Job: the front half of a ball socket, between the back plate of a worn back support and the ball that carries it.

Datum is the ball's centre. The ball is 15.9 mm across, with a flat 6 mm in front of the centre. A 3 mm key must reach the screw inside it from the front. Behind the centre plane a metal cap, 38 x 24 mm and 4.5 mm thick, closes the socket; it has M3 threads at 13 mm to each side and 7 mm up and down. The 3 mm back plate lies in front and has countersunk holes in the same places, for M3 x 16 screws.

In work the straps pull the plate forward, and the cap takes that. This part takes the push when the wearer leans back; allow the same 240 N. The joint moves all day, unlubricated, in sweat and dust. We build 300 a year.

A dry joint that moves all day wants plastic against the steel ball, so the seat is acetal. At 300 a year it is milled, and a ball cutter of the socket's own size sinks the pocket.

The block follows the cap's 38 x 24 mm. It is 9.5 mm thick: 8 mm for half of the 16 mm sphere and a 1.5 mm floor. That also suits the screws, since 16 - 3 - 9.5 leaves 3.5 mm of thread in the 4.5 mm cap.

The ball touches the pocket between its 10.4 mm flat and its full diameter, 113 mm² as seen from the front, so 240 N makes 2.1 MPa.

A 5 mm hole in the middle passes the key. Four 3.4 mm holes clear the screws, so the seat is only clamped and carries no thread.

The model, in build123d:

```python
"""Ball seat."""

from build123d import *

clear = {3: 3.4, 4: 4.5, 5: 5.5, 6: 6.6}
ball_d = 16
seat_thick = 9.5
socket_size = (38, 24)
socket_screws = (13, 7)
key_hole = 5  # through seat and plate: a key reaches the screw that sets the height
socket_holes = [(i * socket_screws[0], j * socket_screws[1]) for i in (1, -1) for j in (1, -1)]

with BuildPart() as seat:
    with BuildSketch():
        RectangleRounded(*socket_size, 4)
    extrude(amount=-seat_thick)
    Sphere(ball_d / 2, mode=Mode.SUBTRACT)
    Hole(key_hole / 2)
    with Locations(*socket_holes):
        Hole(clear[3] / 2)

result = seat.part
```
